Upright for the hinge side of a steel locker door. It stands between the cabinet's floor and its roof rail, 985 mm apart, and the frame holds it at both ends. Three concealed hinges bolt to its inner face, each with two M5 screws on the centreline; from the floor up these sit at 94, 126, 464, 496, 834 and 866 mm. The hinge feet must lie flat. The roof rail is 25 mm wide and the outer sheet laps the upright's outside. A door weighs about 5 kg. The bad case is someone leaning on the open door: 150 N at the pull, 288 mm from the hinge pin, against the hinges' built-in stops. The frame is powder-coated before the hinges go on. 120 a year.

Leaning on the open door twists the upright: 150 N × 288 mm = 43 N m, or about 21.5 N m towards each end. That rules out an open profile. An angle with two 25 mm legs, 1.5 mm thick, would see some 590 MPa of shear. A closed 25 × 25 × 1.5 tube sees 21,500 / (2 × 23.5² × 1.5) = 13 MPa.

So it is square S235 tube, the width of the roof rail, sawn to 985 mm.

A wall of 1.5 mm gives an M5 screw less than two turns of thread. Each hinge hole is therefore 7 mm for a rivet nut, with a countersink to 8 mm, so that the nut lies flush and the hinge foot seats flat. The six holes are drilled in a jig after the frame is welded, because welding would pull them out of line, and plugged while it is coated.

CAD program (FreeCAD, mm):

```python
"""Door jamb.

It lies along x, its floor end towards -x and the origin at the middle of its length and section; the hinges sit on the +y face.
Heights that end in _Z count from the ground, and the cabinet's floor lies at FLOOR_Z.
"""

import FreeCAD as App
import Part
from FreeCAD import Vector

RIVET_NUT_HOLE = 7
RIVET_NUT_HEAD = 8
SIGNS = (1, -1)
CAB_Z = 218
SILL_H = 22
ROOF_Z = 1251
WALL_T = 1
FLOOR_Z = CAB_Z + SILL_H
TUBE = (25, 25, 1.5, 2)
RAIL_Z = ROOF_Z - WALL_T - TUBE[1]
WALL_H = RAIL_Z - FLOOR_Z
HINGE_Z = (350, 720, 1090)
HINGE_SCREW = 16


def bar(w, h, r, length):
    """Bar along x with round corners."""
    box = Part.makeBox(length, w, h, Vector(-length / 2, -w / 2, -h / 2))
    return box.makeFillet(r, [e for e in box.Edges if e.BoundBox.XLength > length / 2])


def tube(section, length):
    """Square or rectangular tube along x."""
    w, h, wall, r = section
    return bar(w, h, r, length).cut(bar(w - 2 * wall, h - 2 * wall, r - wall, length))


HINGE_HOLE_Z = [z + s * HINGE_SCREW for z in HINGE_Z for s in SIGNS]


def up_the_tube(heights):
    return [Vector(z - FLOOR_Z - WALL_H / 2, TUBE[0] / 2, 0) for z in heights]


def countersunk_hole(at):
    """Cutter for a 90 degree countersunk hole that goes down along -y."""
    down = Vector(0, -1, 0)
    hole = Part.makeCylinder(RIVET_NUT_HOLE / 2, TUBE[2] + 1, at, down)
    sink = Part.makeCone(RIVET_NUT_HEAD / 2, 0, RIVET_NUT_HEAD / 2, at, down)
    return hole.fuse(sink)


part = tube(TUBE, WALL_H)
for p in up_the_tube(HINGE_HOLE_Z):
    part = part.cut(countersunk_hole(p))

result = part.removeSplitter()
Part.show(result)
```
